On a finger-sensing glove, a soft strip 15 wide and 5 thick lies along the back of each finger. This part keeps it on the first phalanx while it slides lengthwise.

Requirements, measured from the middle of the strip's section:
- The strip slides about 32 mm through the part and tilts up to 24 degrees lengthwise, either way, without jamming. It is silicone, with a slip coat on its underside and edges that keeps friction at 0.3 or less.
- The finger is 19 mm thick here. Its middle joint lies 12 mm ahead and bends to 100 degrees, so the crease under it must stay free.
- The part must not roll round the finger. It has to pass the joint, and give when the finger swells.
- One 0.6 mm wire runs back along each side of the finger. The part must be exchangeable without cutting the wires.
- It is worn on skin, with sweat.
- Three long fingers a glove make 300 a year.

Tilt sets the slot. A 5 mm strip at 24 degrees over a land 1.2 long needs 5 / cos 24° + 1.2 × tan 24° = 6.0 mm, so the throat is 15.6 × 6.1 and flares both ways to 16.2 × 7.7. The strip's top has no coat, so the slot is also wiped with dry PTFE lubricant at assembly.

Below the frame hangs a ring of 19 bore. The frame's floor cuts 0.8 into it, and that flat stops it from rolling. The ring is open underneath by 80 degrees, and its arms taper from 1.8 at the frame to 1.0 at the tips, so they spring over the joint and give to swelling. They also narrow from 3.6 to about 2.6 toward the tips, out of the crease. This narrowing alone would cut away the 0.3 chamfer on the bore's front edge, from 2.4 below the ring's middle down to the tips, so the slanting face has a 0.3 chamfer of its own. Square edges on the frame's floor would press on skin too, so it is chamfered by 0.3 at the front and, between the arms, at the rear. Under the slot's mouths the floor is 0.7 thick, which leaves a rim of 0.4.

Each wire lies in an eyelet of 1.6 bore with a 0.45 slit, through which it can be pressed out. It is printed in PETG, flat on the bed: the arms then bend within their layers and nothing needs support.

The model, in CadQuery:

```python
"""Medium middle clip."""

import math
import cadquery as cq

STRIP_T = 5
FRAME_W, FRAME_H, FRAME_R = 18, 8.2, 1.4
MIDDLE_CLIP_L = 4.6
SLIDE_THROAT, SLIDE_MOUTH, SLIDE_LAND = (15.6, 6.1), (16.2, 7.7), 1.2  # the middle clip's slot flares both ways: the strip tilts 24 degrees in it without jamming
SLIDE_RISE = 0.45  # of that slot's middle over the strip's. The slot is wiped with dry PTFE lubricant at assembly
LEAD_IN = 0.3
EYE_D, EYE_BORE, EYE_Y, EYE_Z = 3.6, 1.6, 10.3, -3
EYE_SLIT = 0.45  # a wire is pressed in through it, so that a ring can be changed for another size
RING_L, RING_FLAT = 3.6, 0.8  # the frame's floor flattens the bore, so the ring can't roll on the finger
RING_PALM_L = 2.4  # under the finger a middle ring is narrow, to keep out of the joint's crease
MIDDLE_OPENING = 80
RING_WALL, RING_TAPER = 1.35, 0.45  # at the sides, and how much more it is at the frame and less at the palm
RING_BLEND = 0.4  # where each arm runs into the frame
ARM_ROOT_Y = 5.5  # lies inside the root of each arm, whatever the bore
MIDDLE_BORES = {"small": 16, "medium": 19, "large": 22}


def ring_drop(bore):
    """From the middle of the strip down to the middle of the finger."""
    return FRAME_H / 2 + bore / 2 - RING_FLAT


def open_ring(bore, opening):
    """Along x from its rear face, with the opening below, between two round tips."""
    tip_wall = RING_WALL - RING_TAPER * math.cos(math.radians(opening / 2))
    reach = bore * math.tan(math.radians(opening / 2))
    ring = (
        cq.Workplane("YZ")
        .moveTo(0, RING_TAPER).circle(bore / 2 + RING_WALL)
        .moveTo(0, 0).circle(bore / 2)
        .extrude(RING_L)
        .edges(cq.selectors.RadiusNthSelector(0)).chamfer(LEAD_IN)
    )
    tips = (
        cq.Workplane("YZ")
        .polarArray((bore + tip_wall) / 2, -90 - opening / 2, opening, 2)
        .circle(tip_wall / 2 + 0.05)
        .extrude(RING_L)
    )
    gap = (
        cq.Workplane("YZ")
        .polyline([(0, 0), (-reach, -bore), (reach, -bore)]).close()
        .extrude(RING_L)
        .cut(tips)
    )
    return ring.cut(gap)


def ringed_frame(bore, length, height, opening):
    """A solid frame with a slit eyelet on each side and an open ring underneath, all flush at the rear."""
    rear, ring = cq.Workplane("YZ", origin=(-length / 2, 0, 0)), open_ring(bore, opening)
    frame = (
        rear.moveTo(0, (height - FRAME_H) / 2).rect(FRAME_W, height).extrude(length)
        .edges("|X").fillet(FRAME_R)
        .union(rear.moveTo(0, EYE_Z + 0.2).rect(2 * EYE_Y, FRAME_H + 2 * EYE_Z + 0.4).extrude(length))
    )
    # The floor's edges press on skin, so they are chamfered. Where the ring is flush with the frame, the chamfer ends inside the arms
    for x, reach in ((-length / 2, ARM_ROOT_Y), (length / 2, FRAME_W if length > RING_L else ARM_ROOT_Y)):
        frame = frame.cut(
            cq.Workplane("XZ", origin=(x, 0, -FRAME_H / 2)).polygon(4, 2 * LEAD_IN).extrude(reach, both=True)
        )
    eyes = [(EYE_Y, EYE_Z), (-EYE_Y, EYE_Z)]
    slits = [(y, z + EYE_D / 2) for y, z in eyes]
    frame = (
        frame
        .union(rear.pushPoints(eyes).circle(EYE_D / 2).extrude(MIDDLE_CLIP_L))
        .cut(rear.pushPoints(eyes).circle(EYE_BORE / 2).extrude(MIDDLE_CLIP_L))
        .cut(rear.pushPoints(slits).rect(EYE_SLIT, EYE_D).extrude(MIDDLE_CLIP_L))
        .union(ring.translate((-length / 2, 0, -ring_drop(bore))))
    )
    roots = [
        edge for edge in frame.edges("|X").vals()
        if abs(edge.Center().z + FRAME_H / 2) < 0.01 and abs(edge.Length() - RING_L) < 0.01
    ]
    return frame.newObject(roots).fillet(RING_BLEND)


def middle_clip(bore):
    rear, palm_side = -MIDDLE_CLIP_L / 2, -ring_drop(bore) - bore / 2
    slant = math.atan2(RING_L - RING_PALM_L, bore / 2)
    # What comes off the bore's edge on the slanting face that narrows the arms, to chamfer it
    ellipses = []
    for grow in (-LEAD_IN, 2 * LEAD_IN):
        plane = cq.Plane(
            origin=(rear + RING_L - LEAD_IN + grow, 0, -ring_drop(bore)),
            xDir=(-math.sin(slant), 0, -math.cos(slant)),
            normal=(math.cos(slant), 0, -math.sin(slant)),
        )
        ellipses.append(cq.Workplane(plane).ellipse((bore / 2 + grow) / math.cos(slant), bore / 2 + grow).val())
    below = (
        cq.Workplane("XY", origin=(0, 0, bore / 4 - ring_drop(bore)))
        .rect(4 * bore, 4 * bore)
        .extrude(-2 * bore)
    )
    lead_in = cq.Workplane(obj=cq.Solid.makeLoft(ellipses, True)).intersect(below)

    sections = [
        cq.Sketch().rect(*size).vertices().fillet((size[1] - STRIP_T) / 3).reset().moved(cq.Location((0, 0, x)))
        for x, size in ((rear, SLIDE_MOUTH), (-SLIDE_LAND / 2, SLIDE_THROAT), (SLIDE_LAND / 2, SLIDE_THROAT), (-rear, SLIDE_MOUTH))
    ]
    slot = cq.Workplane("YZ", origin=(0, 0, SLIDE_RISE)).placeSketch(*sections).loft(ruled=True)
    narrowing = (
        cq.Workplane("XZ")
        .polyline([
            (rear + RING_L, -ring_drop(bore)),
            (rear + RING_PALM_L, palm_side),
            (rear + RING_PALM_L, palm_side - 2 * RING_WALL),
            (rear + 2 * RING_L, palm_side),
        ])
        .close()
        .extrude(bore, both=True)
    )
    return (
        ringed_frame(bore, MIDDLE_CLIP_L, FRAME_H + 2 * SLIDE_RISE, MIDDLE_OPENING)
        .cut(slot)
        .cut(narrowing)
        .cut(lead_in)
    )


result = middle_clip(MIDDLE_BORES["medium"])
```
